A 77.5 g quadcopter stands on four legs, one under each arm. Customers break them and fit new ones by hand.

Sizes in mm, from the craft's middle outward and from the ground up:
- Socket: centred 41 out, its lower end 13 × 5.6 at height 42.3. The slot in it, long side pointing outward, narrows from 10.5 × 3.6 there to 10.3 × 3.4 at height 49.9. It breaks through the arm's floor at height 48.2, where there is an edge to catch on.
- The leg touches the ground about 70 out, for a steady stance.
- Load: 10 N upward on one foot in a hard landing.
- It must not fall out in flight, yet the stump of a broken leg must come out without tools.
- Grass, hard floors, frost down to -5 °C.
- 400,000 a year, as light as possible.

The foot stands 30 mm outside the socket's middle, so a landing bends the leg, most of all near the top: 10 N × 30 mm = 300 N·mm. The leg therefore grows from 4.6 mm wide above the foot to almost 15 mm, measured level, just below the socket. I mould it in PP, a tough grade that bends in frost instead of snapping.

A deep groove down the outer face takes out most of the middle and leaves a channel, light but stiff in the direction of the load. It grows shallow toward the foot, where the leg is slim. The foot is a round disc of 7.8 mm that won't dig into grass.

The tenon has the same taper as the slot and seats without play. It is hollow, leaving side walls of about 0.7 mm at the top that can spring inward. On each is a barb, 0.35 mm proud, that catches on the arm's floor. The barbs are ramped on both sides, so a firm pull draws a stump out.

CAD program (FreeCAD, mm):

```python
"""Leg."""

import math

import FreeCAD as App
import Part
from FreeCAD import Vector

WALL = 0.7
DRAFT = 1
PIN_DRAFT = 0.7
ARM_FLOOR = 47.5
SOCKET_X = 41
LEG_TOP = 42.3
LEG = [(1.2, 68, 72.6, 1.9), (8, 65.6, 70.6, 1.95), (15, 62.2, 67.7, 2), (22, 57.2, 63.8, 2.1), (28, 51, 59.6, 2.15), (32, 44.2, 56.2, 2.2), (35.5, 38.2, 53, 2.2), (39, 35.8, 49.8, 2.2), (LEG_TOP, 35, 47, 2.2)]
FOOT_X, FOOT_D, GROOVE_Z = 71, 7.8, (4.5, 37.3)
GROOVE_DEPTHS = [(GROOVE_Z[0], 0.2), (10, 0.6), (15, 0.8), (30, 0.84), (GROOVE_Z[1], 0.82)]  # z, share of the leg's width
GROOVE_FLOOR_W, GROOVE_WALL = 2, 0.75
TENON_L, TENON_W, TENON_TOP, LEG_BARB = 10.3, 3.4, ARM_FLOOR + WALL + 1.7, (3, 0.35)
TAN = math.tan(math.radians(DRAFT))


def between(rows, x):
    """The row at x, on smooth curves through the given rows."""
    rates = [[(v - u) / (b[0] - a[0]) for u, v in zip(a, b)] for a, b in zip(rows, rows[1:])]
    slopes = [rates[0], *([2 * p * q / (p + q) if p * q > 0 else 0 for p, q in zip(a, b)] for a, b in zip(rates, rates[1:])), rates[-1]]
    k = min(max(sum(r[0] <= x for r in rows) - 1, 0), len(rows) - 2)
    h = rows[k + 1][0] - rows[k][0]
    t = (x - rows[k][0]) / h
    return [(1 + 2 * t) * (1 - t) ** 2 * a + t * (1 - t) ** 2 * h * p + t * t * (3 - 2 * t) * b + t * t * (t - 1) * h * q for a, b, p, q in zip(rows[k], rows[k + 1], slopes[k], slopes[k + 1])]


def steps(first, last, count):
    return [first + (last - first) * k / count for k in range(count + 1)]


def quadrant(half, high, n, count):
    """Evenly spaced points of a quarter superellipse that leaves its base with draft, from the side to the crown."""
    fine = [((half - 2 * TAN * high * math.sin(t) ** (2 / n)) * abs(math.cos(t)) ** (2 / n), high * math.sin(t) ** (2 / n)) for t in steps(0, math.pi / 2, 600)]
    run = [0]
    for a, b in zip(fine, fine[1:]):
        run.append(run[-1] + math.dist(a, b))
    out = [(half, 0)]
    for s in steps(0, run[-1], count)[1:-1]:
        i = sum(r <= s for r in run) - 1
        a, b = fine[i], fine[i + 1]
        t = (s - run[i]) / (run[i + 1] - run[i])
        out.append((a[0] + (b[0] - a[0]) * t, a[1] + (b[1] - a[1]) * t))
    return [*out, (0, high)]


def spline(points, start, end):
    """A cubic spline through the points at parameters 0, 1, 2..., with the given end derivatives."""
    last = len(points) - 1
    ratios, sums = [0.0], [start]
    for i in range(1, last):
        pivot = 4 - ratios[-1]
        sums.append(((points[i + 1] - points[i - 1]) * 3 - sums[-1]) * (1 / pivot))
        ratios.append(1 / pivot)
    slopes = [end]
    for ratio, total in zip(ratios[::-1], sums[::-1]):
        slopes = [total - slopes[0] * ratio, *slopes]

    poles = [points[0], points[0] + start * (1 / 3)]
    for i in range(1, last):
        poles.append(points[i] * 2 - points[i + 1] + (slopes[i] * 2 + slopes[i + 1]) * (1 / 3))
    poles += [points[-1] - end * (1 / 3), points[-1]]
    curve = Part.BSplineCurve()
    curve.buildFromPolesMultsKnots(poles, [4] + [1] * (last - 1) + [4], [float(k) for k in range(last + 1)], False, 3)
    return curve.toShape()


def rectangle(length, width, z, radius=0.0):
    """A centred rectangle at height z, with rounded corners if a radius is given."""
    x, y = length / 2 - radius, width / 2 - radius
    corners = [Vector(x, y, z), Vector(-x, y, z), Vector(-x, -y, z), Vector(x, -y, z)]
    if not radius:
        return Part.makePolygon(corners + corners[:1])
    arcs = [Part.makeCircle(radius, c, Vector(0, 0, 1), 90 * k, 90 * k + 90) for k, c in enumerate(corners)]
    edges = []
    for arc, following in zip(arcs, arcs[1:] + arcs[:1]):
        edges += [arc, Part.makeLine(arc.Vertexes[-1].Point, following.Vertexes[0].Point)]
    return Part.Wire(edges)


def drafted(z0, z1, length, width, radius=0.0, draft=PIN_DRAFT):
    """A block along Z, length by width at z1 and growing toward z0 by the draft."""
    ends = []
    for z, more in ((z0, abs(z1 - z0) * math.tan(math.radians(draft))), (z1, 0)):
        ends.append(rectangle(length + 2 * more, width + 2 * more, z, radius + more if radius else 0.0))
    return Part.makeLoft(ends, True, True)


def leg_section(z):
    _, inner, outer, half = between(LEG, z)
    quarter = quadrant((outer - inner) / 2, half, 3.5, 5)
    ring = quarter + [(-x, y) for x, y in quarter[-2::-1]]
    step = math.dist(*ring[:2])
    return Part.Wire([spline([Vector((inner + outer) / 2 + way * x, way * y, z) for x, y in ring], Vector(-0.1 * way, way * step, 0), Vector(-0.1 * way, -way * step, 0)) for way in (1, -1)])


def leg_groove():
    """The groove down the outer face of a leg; it cores the leg out, and grows shallow at the foot."""
    sections = []
    for z in steps(*GROOVE_Z, 12):
        deep = between(GROOVE_DEPTHS, z)[1]
        _, inner, outer, half = between(LEG, z)
        floor = outer - deep * (outer - inner)
        points = [Vector(floor, -GROOVE_FLOOR_W / 2, z), Vector(outer + 1, GROOVE_WALL - half, z), Vector(outer + 1, half - GROOVE_WALL, z), Vector(floor, GROOVE_FLOOR_W / 2, z)]
        sections.append(Part.makePolygon(points + points[:1]))
    return Part.makeLoft(sections, True, False, False, 8)


def leg_hollow():
    """The core in the tenon and the root of a leg."""
    return drafted(TENON_TOP + 1, LEG_TOP - 4.1, TENON_L - 1.8, TENON_W - 1.7, 0.3).translated(Vector(SOCKET_X, 0, 0))


leg = Part.makeLoft([leg_section(z) for z in steps(LEG[0][0], LEG_TOP, 16)], True, False, False, 8)

foot = Part.makeCone(2, FOOT_D / 2, 0.1, Vector(FOOT_X, 0, 0))
foot = foot.fuse(Part.makeCylinder(FOOT_D / 2, 0.7, Vector(FOOT_X, 0, 0.1)))
foot = foot.fuse(Part.makeCone(FOOT_D / 2, 1.2, 1.8, Vector(FOOT_X, 0, 0.8))).removeSplitter()
leg = leg.fuse(foot).removeSplitter()

tenon = drafted(LEG_TOP, TENON_TOP, TENON_L, TENON_W).translated(Vector(SOCKET_X, 0, 0))
tenon = tenon.makeChamfer(0.2, [e for e in tenon.Edges if e.CenterOfMass.z > TENON_TOP - 0.01])
leg = leg.fuse(tenon).removeSplitter()

# Barbs on the tenon's thin walls catch on the arm's floor; they are ramped so that a broken leg pulls out
half, floor = TENON_W / 2, ARM_FLOOR + WALL
barb = [(half - 0.1, floor - 0.1), (half + LEG_BARB[1], floor + LEG_BARB[1]), (half - 0.1, TENON_TOP - 0.2)]
outline = [Vector(SOCKET_X - LEG_BARB[0] / 2, y, z) for y, z in barb + [(-y, z) for y, z in barb[::-1]]]
barbs = Part.Face(Part.makePolygon(outline + outline[:1])).extrude(Vector(LEG_BARB[0], 0, 0))
leg = leg.fuse(barbs).removeSplitter()

leg = leg.cut(leg_groove()).cut(leg_hollow()).removeSplitter()

result = leg
Part.show(result)
```
